Design the output shaft and wheel of a 1.27 N·m servo, 50,000 a year. Heights are from the shaft's lower end. A 4 × 9 × 2.5 mm bearing sits at 0 to 2.5 mm with a 0.2 mm shim on it, and a 6 × 10 × 2.5 mm bearing at 11.0 to 13.5 mm. The driving pinion has 15 teeth of module 0.4, 20°, shifted by +0.5, 10.8 mm away, and meshes from 5.45 to 8.95 mm; the next gear on its axis, 14.7 mm across, begins there, and another, 15.7 mm across, turns on that axis from 2.75 to 3.65 mm; the shaft must clear both. The case allows 8.2 mm radius. A 2 mm spring pin, 5.9 mm from the axis and opposite the pinion at mid travel, must stand 2 mm above the wheel and take 215 N at the stops, 95° each way. From below comes a 2.5 mm sensor shaft, with a flat 0.75 mm from its axis, to 3.1 mm; it must follow without play. Horns need the 25-tooth, 5.9 mm spline up to 18.1 mm, and an M3 screw.

Teeth, spline and a flatted socket in one steel piece would take many cutting steps, so I have it metal injection moulded in 16MnCr5. Then it is tapped, hardened at the teeth, ground on the journals and plated.

The wheel has 39 teeth, 16.0 mm over the tips, and is 3.2 mm wide for a tooth force of 163 N. The journals are 0.01 mm under their bearings' bores. The shoulders between them leave 0.04 mm of end play with the shim.

The stop pin's hole comes within 0.2 mm of the tooth roots. I fill those roots with a 0.9 mm wall round the hole; at 95° of travel they never reach the pinion.

The sensor's socket is closed by 0.04 mm at the flat, and a small rib opposite bites as much, so the shaft cannot rock. The M3 thread is 5.5 mm deep, with solid metal between it and the socket.

The part in build123d (millimetres):

```python
"""Output gear."""

from functools import cache
from math import acos, cos, pi, radians, sin, tan
from build123d import *

GAP = 0.2  # of small reliefs and clearances
PRESSURE_ANGLE = 20
OUTPUT_WHEEL = (39, 0.4, -0.5, 0.02)
DECK_BOTTOM = 14.2
DECK_TOP = 15.3
LEAD_IN = 0.3
DECK_BUSH_LENGTH = 1.3
EDGE = 0.1  # broken edge of small turned pieces
GEAR_GAP = 0.3  # between gears that overlap: more than their end play and their rocking on the pins
THRUST_FACE = 0.1  # a thrust face stands up to this far proud
FIRST_WIDTH = 0.9
SECOND_WIDTH = 1.2
OUTPUT_WIDTH = 3.2
FIRST_PINION_Z = DECK_BOTTOM + DECK_BUSH_LENGTH
FIRST_Z = FIRST_PINION_Z + THRUST_FACE / 2
SECOND_Z = FIRST_Z + FIRST_WIDTH + GEAR_GAP
OUTPUT_Z = SECOND_Z + SECOND_WIDTH + GEAR_GAP
COVER_SEATS = 23.8
STOP_PIN_D = 2
STOP_PIN_WALL = 0.9
STOP_RADIUS = 5.9
UPPER_BEARING = (6, 10, 2.5)
LOWER_BEARING = (4, 9, 2.5)
JOURNAL_PLAY = 0.01  # the journals slide into their inner rings
LOWER_BEARING_Z = DECK_TOP - LOWER_BEARING[2]
SHIM = (4.05, 5.3, 0.2)  # bore, outside, thickness; 0.1 to 0.3 thick, chosen for each lot of mouldings
OUTPUT_PLAY = 0.04  # the end play that the shim leaves between the two bearings
SPLINE_TEETH = 25
SPLINE_D = 5.9
SPLINE_ROOT_D = 5.3
SPLINE_TOP = 30.9
SPLINE_CHAMFER = 0.3
HORN_THREAD = 3
HORN_THREAD_DEPTH = 5.5
HORN_THREAD_MOUTH = 3.3
TAP_HOLE_D = 2.5
TAP_HOLE_DEPTH = 7.5
UPPER_SHOULDER_D = 6.5
LOWER_SHOULDER_D = SHIM[1]
SOCKET_PLAY = 0.06
SOCKET_DEPTH = 3.6
SOCKET_BITE = 0.04  # of the flat, and of the rib opposite
SOCKET_RIB = 0.3
POT_SHAFT_D = 2.5
POT_SHAFT_FLAT = 0.75  # from the axis
BASE = (Align.CENTER, Align.CENTER, Align.MIN)
HEAD = (Align.CENTER, Align.CENTER, Align.MAX)


def polar(radius, angle):
    return radius * cos(angle), radius * sin(angle)


def tip_diameter(gear):
    teeth, module, shift, _ = gear
    return module * (teeth + 2 + 2 * shift)


def level(z):
    return Plane.XY.offset(z)


@cache
def gear_outline(gear, thinner=0):
    """Involute teeth with round roots; one tooth points along +x."""
    teeth, module, shift, backlash = gear
    alpha = radians(PRESSURE_ANGLE)
    base = teeth * module / 2 * cos(alpha)
    tip = tip_diameter(gear) / 2
    root = tip - 2.25 * module
    foot = root + 0.25 * module

    def half_tooth(radius):
        roll = acos(min(base / radius, 1))
        return (pi / 2 + 2 * shift * tan(alpha) - (backlash + thinner) / module) / teeth + tan(alpha) - alpha - tan(roll) + roll

    flank = [(r, half_tooth(r)) for r in (foot + (tip - foot) * k / 5 for k in range(6))]
    pitch = 2 * pi / teeth
    with BuildSketch() as outline:
        with BuildLine():
            for middle in (k * pitch for k in range(teeth)):
                rise = [polar(r, middle - a) for r, a in flank]
                fall = [polar(r, middle + a) for r, a in reversed(flank)]
                Spline(rise)
                ThreePointArc(rise[-1], polar(tip, middle), fall[0])
                Spline(fall)
                ThreePointArc(fall[-1], polar(root, middle + pitch / 2), polar(foot, middle + pitch - flank[0][1]))
        make_face()
    return outline.sketch


def spline_outline(grip=0):
    """The 25 serrations of the output shaft and of the horns."""
    pitch = 2 * pi / SPLINE_TEETH
    corners = [(SPLINE_ROOT_D, -0.42), (SPLINE_D, -0.1), (SPLINE_D, 0.1), (SPLINE_ROOT_D, 0.42)]
    with BuildSketch() as outline:
        Polygon([polar((d - grip) / 2, (k + part) * pitch) for k in range(SPLINE_TEETH) for d, part in corners], align=None)
    return outline.sketch


def output_height(z):
    """The output gear's origin is the lower end of its shaft."""
    return z - LOWER_BEARING_Z


LOWER_SHOULDER = output_height(DECK_TOP + SHIM[2])
UPPER_SHOULDER = output_height(COVER_SEATS - OUTPUT_PLAY)


def output_gear(stock=0):
    """The output gear before it is tapped, with grinding stock on its journals."""
    wheel, spline = gear_outline(OUTPUT_WHEEL), spline_outline()
    journal_top, top = output_height(COVER_SEATS + UPPER_BEARING[2]), output_height(SPLINE_TOP)
    with BuildPart() as gear:
        extrude(level(journal_top) * spline, top - journal_top)
        Cone(SPLINE_D / 2 - SPLINE_CHAMFER + top, SPLINE_D / 2 - SPLINE_CHAMFER, top, align=BASE, mode=Mode.INTERSECT)
        # journals and their shoulders
        with BuildSketch(Plane.XZ):
            lower, upper = ((bearing[0] - JOURNAL_PLAY) / 2 + stock for bearing in (LOWER_BEARING, UPPER_BEARING))
            Polygon((0, 0), (lower - LEAD_IN, 0), (lower, LEAD_IN), (lower, LOWER_SHOULDER), (LOWER_SHOULDER_D / 2, LOWER_SHOULDER),
                    (LOWER_SHOULDER_D / 2, output_height(OUTPUT_Z)), (UPPER_SHOULDER_D / 2, output_height(OUTPUT_Z)), (UPPER_SHOULDER_D / 2, UPPER_SHOULDER),
                    (upper, UPPER_SHOULDER), (upper, journal_top - LEAD_IN), (upper - stock - EDGE / 4, journal_top), (0, journal_top), align=None)
        revolve(axis=Axis.Z)
        extrude(level(output_height(OUTPUT_Z)) * wheel, OUTPUT_WIDTH)
        for z, shoulder_d, radius in ((OUTPUT_Z, LOWER_SHOULDER_D, 2 * LEAD_IN), (OUTPUT_Z + OUTPUT_WIDTH, UPPER_SHOULDER_D, GAP)):
            roots = gear.edges().filter_by(GeomType.CIRCLE).filter_by(lambda edge: abs(2 * edge.radius - shoulder_d) < 1e-3)
            fillet(roots.sort_by_distance((0, 0, output_height(z)))[0], radius)
        with Locations((0, 0, top)):
            Cylinder(TAP_HOLE_D / 2, TAP_HOLE_DEPTH, align=HEAD, mode=Mode.SUBTRACT)
        # the stop pin's wall fills the roots of teeth that never mesh
        with Locations((-STOP_RADIUS, 0, output_height(OUTPUT_Z))):
            Cylinder(STOP_PIN_D / 2 + STOP_PIN_WALL, OUTPUT_WIDTH, align=BASE)
            Cylinder(STOP_PIN_D / 2, OUTPUT_WIDTH, align=BASE, mode=Mode.SUBTRACT)
        # flatted socket that drives the potentiometer: a rib bites into the shaft and keeps it on the flat
        with BuildSketch():
            Circle((POT_SHAFT_D + SOCKET_PLAY) / 2)
            split(bisect_by=Plane.YZ.offset(POT_SHAFT_FLAT - SOCKET_BITE), keep=Keep.BOTTOM)
            with Locations((SOCKET_BITE - POT_SHAFT_D / 2 - SOCKET_RIB, 0)):
                Circle(SOCKET_RIB, mode=Mode.SUBTRACT)
        extrude(amount=SOCKET_DEPTH, mode=Mode.SUBTRACT)
        Cone(POT_SHAFT_D / 2 + GAP, POT_SHAFT_D / 2 - EDGE, LEAD_IN, align=BASE, mode=Mode.SUBTRACT)
    return gear.part


blank = output_gear()
with BuildPart() as gear:
    add(blank)
    with Locations((0, 0, output_height(SPLINE_TOP))):
        CounterSinkHole(HORN_THREAD / 2, HORN_THREAD_MOUTH / 2, HORN_THREAD_DEPTH, 90)

result = gear.part
```
